The robot's head wants a round ear with a swept-back fin on its left side. It also hides where the head's front and back shells meet.

All distances run outward from the head's middle. The head's side is rounded and bulges to 27.4 mm. The ear's centre lies where the two shells meet, 4.8 mm below the head's middle. Centred on it is a square pocket, 8.6 mm wide, with its floor at 25.65 mm. Through that floor pass two barbed legs of a separate cap, which snap behind a seat at 24.2 mm. The cap is 14 mm across, and its underside sits at 31.0 mm. The legs span 5 mm, and 6.2 mm over their barbs.

Children will turn the head by its ears, about 6 N fore and aft on each. The ear must not spin or rattle. It is for indoor play; 100,000 a year.

Nothing but the cap holds this ear, so its shape has to do the locating. A square spigot of 8.4 mm fills the head's pocket to within 0.1 mm a side. It takes the 6 N and keeps the fin from turning. As the pocket spans both head shells, the spigot also keeps them in line there.

A plain spigot would still rattle, though. With 0.1 mm of play a side, the fin's tip, 22 mm from the centre, can rock about 0.5 mm each way. So the spigot has two crush ribs on its front and two on its rear, near the corners, each 0.2 mm high: 0.1 mm to close the gap and 0.1 mm to grip. They run out over the last 0.5 mm, so that the spigot finds its way into the pocket before they bite.

The body is a disc 19.4 mm across with its face at 31.8 mm. Its back is hollow, leaving a rim cut to the head's own curve, so it sits down all round without a gap. The face is 2.3 mm thick, with a recess 0.8 mm deep for the cap. A slot of 5.1 × 6.3 mm runs through the spigot and lets the barbs pass.

The fin is 2.8 mm thick and rises 16.6 mm above the ear's centre. ABS, injection moulded and parted at the back of the fin, forms all this without slides.

The model, in build123d:

```python
"""Left ear."""

import math
from bisect import bisect
from functools import cache
from itertools import accumulate
from build123d import *

WALL = 1.5
DRAFT = 0.7
PLAY = 0.1                      # a side, in moulded running fits
BARB = 0.6                      # snap catches
CRUSH, CRUSH_W = 0.1, 0.45      # ribs that grip in a press fit: how far each is too tight, and its root
HEAD, HEAD_REAR = (27.4, 20.4, 21.8), 19.6      # half width, half height and depth of the face; depth of the back
HEAD_FULLNESS = (3.2, 3)                        # how square it is from the front and from the side
EAR_Y = -4.8
EAR_D = 19.4
EAR_X = (28.4, 31.8)
EAR_CAP_D = 14
EAR_STUB = 5
FIN = [(-1.5, 8.8), (-8.8, -2), (-12.4, 4.6), (-15.4, 16.2), (-14, 16.6)]   # (forward, up) about the ear
CUT = Mode.SUBTRACT


def rect(x0, x1, y0, y1, r=0):
    return [(x0, y0, r), (x1, y0, r), (x1, y1, r), (x0, y1, r)]


def inset(corners, by):
    """The outline moved inward."""
    points = [Vector(c[:2]) for c in corners]
    way = math.copysign(1, sum(a.cross(b).Z for a, b in zip(points, points[1:] + points[:1])))
    moved = []
    for k, corner in enumerate(corners):
        a, b = (points[k] - points[k - 1]).normalized(), (points[(k + 1) % len(points)] - points[k]).normalized()
        p = points[k] + Vector(-a.Y - b.Y, a.X + b.X) * (way * by / (1 + a.dot(b)))
        r = corner[2] if len(corner) > 2 else 0
        moved.append((p.X, p.Y, r and max(r - math.copysign(1, way * a.cross(b).Z) * by, 0.2)))
    return moved


def sketch(corners, z=0, at=Plane.XY):
    """The outline as a face, with its corners rounded."""
    points, ends = [Vector(*c[:2], z) for c in corners], []
    for k, (corner, p) in enumerate(zip(corners, points)):
        a, b = points[k - 1] - p, points[(k + 1) % len(points)] - p
        if len(corner) < 3 or not corner[2]:
            ends.append([p])
            continue
        half = math.radians(a.get_angle(b)) / 2
        run = min(corner[2] / math.tan(half), 0.48 * a.length, 0.48 * b.length)
        a, b = a.normalized(), b.normalized()
        ends.append([p + a * run, p + (a + b).normalized() * (run * (1 - math.sin(half)) / math.cos(half)), p + b * run])
    edges = []
    for here, after in zip(ends, ends[1:] + ends[:1]):
        if len(here) > 1:
            edges.append(Edge.make_three_point_arc(*here))
        edges.append(Edge.make_line(here[-1], after[0]))
    return at.location * Face(Wire(edges))


def slope(z0, z1, draft=DRAFT):
    return abs(z1 - z0) * math.tan(math.radians(draft))


def blend(lower, z0, upper, z1, mode=Mode.ADD, at=Plane.XY):
    return loft([sketch(lower, z0, at), sketch(upper, z1, at)], ruled=True, mode=mode)


def pad(corners, z0, z1, draft=DRAFT, mode=Mode.ADD, at=Plane.XY):
    """An extrusion that narrows from z0 to z1."""
    if not draft:
        return extrude(sketch(corners, z0, at), z1 - z0, dir=at.z_dir, mode=mode)
    return blend(corners, z0, inset(corners, slope(z0, z1, draft)), z1, mode, at)


def rib(corners, root, tip, mode=Mode.ADD, at=Plane.XY, draft=DRAFT):
    """An extrusion that has its outline at the tip and widens to the root."""
    return blend(inset(corners, -slope(root, tip, draft)), root, corners, tip, mode, at)


def rod(point, d, root, tip, draft=0, at=Plane.XY):
    """A round bar that is d across at its tip."""
    base = at.location * Pos(*point, root) * Rot(180 * (tip < root), 0, 0)
    return base * (Solid.make_cone(d / 2 + slope(root, tip, draft), d / 2, abs(tip - root)) if draft else Solid.make_cylinder(d / 2, abs(tip - root)))


def holes(points, d, mouth, floor, draft=0, at=Plane.XY):
    add([rod(p, d, mouth, floor, draft, at) for p in points], mode=CUT)


def crush_rib(at, root, tip):
    """A ridge along z that stands CRUSH past the mating face x = 0, and runs out toward its tip."""
    section = [(-0.15, -CRUSH_W / 2), (CRUSH, -0.05), (CRUSH, 0.05), (-0.15, CRUSH_W / 2)]
    run_out = tip - math.copysign(0.5, tip - root)
    pad(section, root, run_out, 0, at=at)
    blend(section, run_out, [(min(x, -0.08), y) for x, y in section], tip, at=at)


def turned(profile, point=(0, 0), mode=Mode.ADD, at=Plane.XY):
    """A (radius, z) outline revolved about z."""
    base = Plane(at.location * Pos(*point))
    return revolve(sketch(profile, at=Plane(base.origin, base.x_dir, -base.y_dir)), Axis(base.origin, base.z_dir), mode=mode)


def squircle(width, height, fullness, steps=24):
    """Points at even steps round the upper half of a full oval."""
    fine = [Vector(width * math.copysign(abs(math.cos(t)) ** (2 / fullness), math.cos(t)), height * abs(math.sin(t)) ** (2 / fullness) * (0 < k < 400))
            for k in range(401) for t in [k * math.pi / 400]]
    run = [0, *accumulate((b - a).length for a, b in zip(fine, fine[1:]))]
    spots = [(bisect(run, s := run[-1] * k / steps) - 1, s) for k in range(1, steps)]
    return [fine[0], *(fine[i] + (fine[i + 1] - fine[i]) * ((s - run[i]) / (run[i + 1] - run[i])) for i, s in spots), fine[-1]]


@cache
def skull(grow=0.0, side=0, past=0.0):
    """The head's rounded body, grown or shrunk; side gives the half before or behind the seam, which may reach past it."""
    width, height, depth = HEAD[0] + grow, HEAD[1] + grow, {1: HEAD[2] + grow, -1: HEAD_REAR + grow}
    wires = []
    for row in squircle(width, width, HEAD_FULLNESS[0], 26)[2:-2]:
        scale, edges = row.Y / width, []
        for way in (side,) if side else (1, -1):
            points = squircle(height * scale, depth[way] * scale + past, HEAD_FULLNESS[1], 12)
            lean = math.tan(math.radians(1.5)) / scale ** 2
            step = (points[1] - points[0]).length
            points = [Vector(row.X, p.X * (1 - lean * p.Y / height / scale), way * (p.Y - past)) for p in points]
            edges.append(Edge.make_spline(points, [Vector(0, -lean, way * end).normalized() * step for end in (1, -1)], parameters=list(range(13)), scale=False))
        wires.append(Wire(edges + [Edge.make_line(points[-1], points[0])] * bool(side)))
    return Solid.make_loft(wires)


ORIGIN = [(0, 0)]
EAR_SEAT = HEAD[0] - 0.2
EAR_SPIGOT, EAR_SPIGOT_END = 8.4, EAR_SEAT - WALL
EAR_PLANE = Plane((0, EAR_Y, 0), (0, 0, -1), (1, 0, 0))         # in the head: x to the rear, y up, z out of its left side


@cache
def make_left_ear():
    mid, face = EAR_X
    radius = EAR_D / 2
    with BuildPart() as ear:
        turned([(radius - 1.5, 20), (radius - 0.15, 20), (radius, mid), (radius - 0.3, face, 1.8), (0, face), (0, face - 2.3), (radius - 1.7, face - 2.3)])
        add(EAR_PLANE.location.inverse() * skull(0.03), mode=CUT)
        fin = [(-u, v, 0.5) for u, v in FIN]
        blend(fin, mid, inset(fin, 0.2), mid + 2.8)
        holes(ORIGIN, EAR_CAP_D + 2 * PLAY, face, face - 0.8)
        spigot, hole = EAR_SPIGOT / 2, EAR_STUB / 2 + 0.05
        rib(rect(-spigot, spigot, -spigot, spigot, 0.4), face - 2, EAR_SPIGOT_END)
        for turn in (0, 180):           # on its rear and front, against the walls of the head's pocket
            for y in (0.8 - spigot, spigot - 0.8):
                crush_rib(Plane(Rot(0, 0, turn) * Pos(spigot + PLAY, y, 0)), face - 2, EAR_SPIGOT_END)
        pad(rect(-hole, hole, -hole - BARB, hole + BARB), face, EAR_SPIGOT_END, 0, CUT)
    return ear.part


result = make_left_ear()
```
